A small air cylinder works a toggle linkage through this rod, pushing with up to 198 N and pulling with up to 176 N over 22.5 mm of travel in coolant mist. At the front it turns on a 3.95 mm pin between link sides 4.10 mm apart, whose rounded ends have a 3.6 mm radius about that pin; 56.1 mm behind the pin's centre the piston seats against it, with a blind M5 thread 10.4 mm deep. Between them it slides in a 6.35 mm guide bush and a lip seal whose free lip is 5.95 mm across, through which it is fitted piston end first, and 8,000 are needed a year.

The bush sets the diameter: 6.3 mm, ground from quarter-inch bar. 303 stainless resists coolant and machines freely, which suits a part that is turned at both ends, flatted and cross-drilled.

Two flats bring the nose to 3.8 mm, leaving 0.15 mm to each link side. They run 6.6 mm behind the pin, past the links' 3.6 mm ends. The 4.0 mm eye leaves 7.2 mm² of wall, so 176 N of pull gives only 24 MPa.

At the piston end a shoulder sets the 56.1 mm length. Behind it are a 3.8 mm relief and 7 mm of M5 thread, which together stay short of the bottom of the piston's hole. The last millimetre before the shoulder tapers at 20° to about 5.6 mm, smaller than the seal's free lip, so the lip is spread gently as the rod goes in. The rod is deburred before it is ground.

CAD program (CadQuery, mm):

```python
"""Rod. Along z from its pin: flatted nose, ground shank, a lead-in for the rod seal, M5 end for the piston."""

import math
import cadquery as cq

ARM_PIVOT = cq.Vector(21.9, 22.0)
LEVER_PIVOT = cq.Vector(11.6, 8.8)
TRUNNION = cq.Vector(49.6, 27.2)
CRANK = 10.3  # arm pivot to link rivet
LINK_LENGTH, LEVER_LENGTH = 12.7, 25.9
OPENING = 99
SHEET = 1.9  # 14 gauge
PIN_HOLE = 4.0
M5 = 5
TUBE_TO = 61.0
SEAL_LEAD, ROD_LEAD = 20, 1.0  # degrees of each lead-in that a seal passes, and its length on the rod
EDGE = 0.6
SPIGOT_LENGTH = 6.8
ROD_D = 6.3
ROD_NOSE, ROD_FLAT, ROD_CHAMFER = 3.6, 6.6, 1.6  # ahead of and behind the pin
ROD_THREAD, ROD_RELIEF_D, ROD_RELIEF = 9, 3.8, 2.0  # M5 x 0.8
PISTON_LENGTH = 14
BUMPER_H = 2.0
BUMPER_SEAT = 0.8


def tan(degrees):
    return math.tan(math.radians(degrees))


def polar(length, lean):
    """A step that leans rearward from upright."""
    return cq.Vector(length * math.sin(math.radians(lean)), length * math.cos(math.radians(lean)))


def lean_of(step):
    return math.degrees(math.atan2(step.x, step.y))


def corner_angle(a, b, opposite):
    return math.degrees(math.acos((a * a + b * b - opposite * opposite) / (2 * a * b)))


def linkage(arm_angle):
    """Link rivet and rod pin when the arm is so far open."""
    rivet = ARM_PIVOT + polar(CRANK, arm_angle - 90)
    step = rivet - LEVER_PIVOT
    return rivet, LEVER_PIVOT + polar(LEVER_LENGTH, lean_of(step) + corner_angle(step.Length, LEVER_LENGTH, LINK_LENGTH))


OPEN_PIN = linkage(OPENING)[1]
ROD_OPEN = (OPEN_PIN - TRUNNION).Length
ROD_SHOULDER_D = ROD_D - 2 * ROD_LEAD * tan(SEAL_LEAD)  # 5.6, inside the rod seal's lip
CAP_FRONT = TUBE_TO - SPIGOT_LENGTH
ROD_LENGTH = ROD_OPEN + CAP_FRONT + BUMPER_SEAT - BUMPER_H - PISTON_LENGTH  # pin to shoulder: open, the piston meets the rear bumper

r, end = ROD_D / 2, ROD_LENGTH + ROD_THREAD
rod = (
    cq.Workplane("XZ")
    .polyline([
        (0, -ROD_NOSE), (r - ROD_CHAMFER, -ROD_NOSE), (r, ROD_CHAMFER - ROD_NOSE), (r, ROD_LENGTH - ROD_LEAD),
        (ROD_SHOULDER_D / 2, ROD_LENGTH), (ROD_RELIEF_D / 2, ROD_LENGTH), (ROD_RELIEF_D / 2, ROD_LENGTH + ROD_RELIEF),
        (M5 / 2, ROD_LENGTH + ROD_RELIEF), (M5 / 2, end - EDGE), (M5 / 2 - EDGE, end), (0, end),
    ])
    .close()
    .revolve(360, (0, 0, 0), (0, 1, 0))
)
flats = (
    cq.Workplane("XY", origin=(0, 0, -ROD_NOSE))
    .pushPoints([(0, side * (SHEET + r)) for side in (-1, 1)])
    .rect(ROD_D, ROD_D)
    .extrude(ROD_FLAT + ROD_NOSE)
)
pin_hole = cq.Workplane("XZ").circle(PIN_HOLE / 2).extrude(ROD_D, both=True)

result = rod.cut(flats).cut(pin_hole)
```
